Two live copper bars stand side by side in a 440 V distribution block, under an insulating plate whose slots run across the left bar. This piece must close those slots from below and part the two bars.

Datum: the block's left side, foot and back (x, y, z).

- Bars: 3 mm thick, centred at x = 18.75 and 24.35, tops at z = 18.
- The plate's underside is at z = 18.8.
- Fixed ribs fill x = 16 to 17.05 and x = 21.6 to 22.65, up to z = 17.9. The left one ends at y = 292, the right one at y = 361.
- The block's foot wall reaches y = 6, and the left bar bends away to the left from y = 293.
- Fingers 6 mm wide rise from each bar through the plate at 39 mm pitch, seven a bar. They are centred from y = 25.5 on the left bar and from y = 38.5 on the right one. Each already carries a welded contact 8 mm wide, with its underside at z = 20.
- A skirt of the plate begins at x = 27.3.
- It is fitted from the right over the left bar, before the right bar is added. Bars, piece and plate then go down between the ribs together.
- Make 30,000 a year, flame-retardant, for pollution degree 3.

The space over the bars is 0.8 mm high, and the piece fills it with a 0.8 mm sheet. PA6-GF30 V0 keeps so thin and long a moulding stiff and resists tracking.

Slots 6.8 mm wide clear the fingers. Those for the left bar open to the left and those for the right bar to the right. So the sheet stays whole over the left bar wherever a finger of the right one passes through the plate, and that closes the plate's slots.

Between the bars, a skirt 0.95 mm thick fits between the left bar and the right-hand rib, with 0.2 mm on each side. It reaches down to z = 12 and overlaps the rib by 5.9 mm, so the path between the bars runs under the skirt, up beside it and over the rib, about 8 mm in all. Past y = 292, where the left bar bends away, only the skirt and a strip of sheet 6.65 mm wide run on to the rib's end.

A lip at the left edge hangs down outside the left-hand rib and lengthens the path round it. It is only 1 mm deep, so sheet and lip, 1.8 mm together, can pass through the 2 mm between the left bar and its contacts and then drop into place. Skirt and lip point the same way, and the mould needs no slides.

The model, in build123d:

```python
"""Liner. Covers the left bar (L2) and the right one (L1), parts them and closes the slots of the plate above (BARRIER)"""

import math
from build123d import *

WIDTH = 37
DRAFT = 0.6
RIB = 1.2
PLAY = 0.1
BAR_T, BAR_Z = 3, (6, 18)  # 36 mm2 on edge
LINER_T = 0.8
DECK = BAR_Z[1] + LINER_T
SEAM = DECK + RIB
FOOT = 6
PITCH = 13
PHASE_WAYS = 21
N_PITCH = 22.2
N_WAYS = 6
N_FIRST = 7.3
MODULE = PHASE_WAYS * PITCH / 2
HEAD = FOOT + 2 * MODULE
MODULES_Y = [FOOT, FOOT + MODULE]
N_CELLS = [N_FIRST + i * N_PITCH for i in range(N_WAYS)]
N_Y = [m + y for m in MODULES_Y for y in N_CELLS][::-1]
PHASE_Y = [HEAD - (i + 0.5) * PITCH for i in range(PHASE_WAYS)]
BAR_PITCH, MIDDLE_BAR = 5.6, 24.35
BAR_X = {"N": 7, "L1": MIDDLE_BAR, "L2": MIDDLE_BAR - BAR_PITCH, "L3": MIDDLE_BAR + BAR_PITCH}
FINGER_W, N_FINGER = 6, 1.5  # 18 mm2 of weld under each contact
JOGGLE_Y = 293
CHANNEL, SLOT_W = BAR_T / 2 + 2 * PLAY, FINGER_W + 8 * PLAY
RIBS_END = 361
SKIRT_T = 0.95
SKIRT_END = 12
BARRIER_X = (14.8, 33.9)
BARRIER_Y = (FOOT + 2 * PLAY, JOGGLE_Y - 1)
LINER_LIP = 1
SPINE_X = (BAR_X["L2"] + CHANNEL, BAR_X["L3"] - CHANNEL)
FINGERS_Y = {"N": [y + N_FINGER for y in N_Y], "L1": PHASE_Y[::3], "L2": PHASE_Y[1::3], "L3": PHASE_Y[2::3]}
CUT = Mode.SUBTRACT


def about(middle, size):
    return middle - size / 2, middle + size / 2


class Prism(BasePartObject):
    """A block over three spans; its draft narrows it from the start of one span (z, or y) to the end."""

    def __init__(self, x, y, z, draft=0, along="z", mode=Mode.ADD):
        (start, end), across = (z, y) if along == "z" else (y, z)
        way = math.copysign(1, end - start)
        plane = (Plane((sum(x) / 2, sum(y) / 2, start), (1, 0, 0), (0, 0, way)) if along == "z"
                 else Plane((sum(x) / 2, start, sum(z) / 2), (1, 0, 0), (0, way, 0)))
        w, d, h = abs(x[1] - x[0]), abs(across[1] - across[0]), abs(end - start)
        lean = h * math.tan(math.radians(draft))
        wedge = Solid.make_wedge(w, h, d, lean, lean, w - lean, d - lean, Plane((-w / 2, d / 2, 0), (1, 0, 0), (0, -1, 0)))
        super().__init__(Part([plane * wedge]), mode=mode)


def finger_slots(name, side):
    """Slots for a bar's fingers, open toward one side."""
    x = (BAR_X[name] - side * CHANNEL, BAR_X[name] + side * WIDTH)
    return [Prism(x, about(y, SLOT_W), (BAR_Z[1] - LINER_LIP if name == "L2" else BAR_Z[1], SEAM), mode=Mode.PRIVATE) for y in FINGERS_Y[name]]


right, spine = SPINE_X[1] - SKIRT_T - 2 * PLAY, (BARRIER_Y[0], RIBS_END)
with BuildPart() as liner:
    for x, y, end in ((BARRIER_X[0], BARRIER_Y, BAR_Z[1] - LINER_LIP), (SPINE_X[0], spine, SKIRT_END)):
        Prism((x, right), y, (BAR_Z[1], DECK))
        Prism((x, x + SKIRT_T), y, (BAR_Z[1], end), DRAFT)
    add(finger_slots("L2", -1) + finger_slots("L1", 1), mode=CUT)

result = liner.part
```
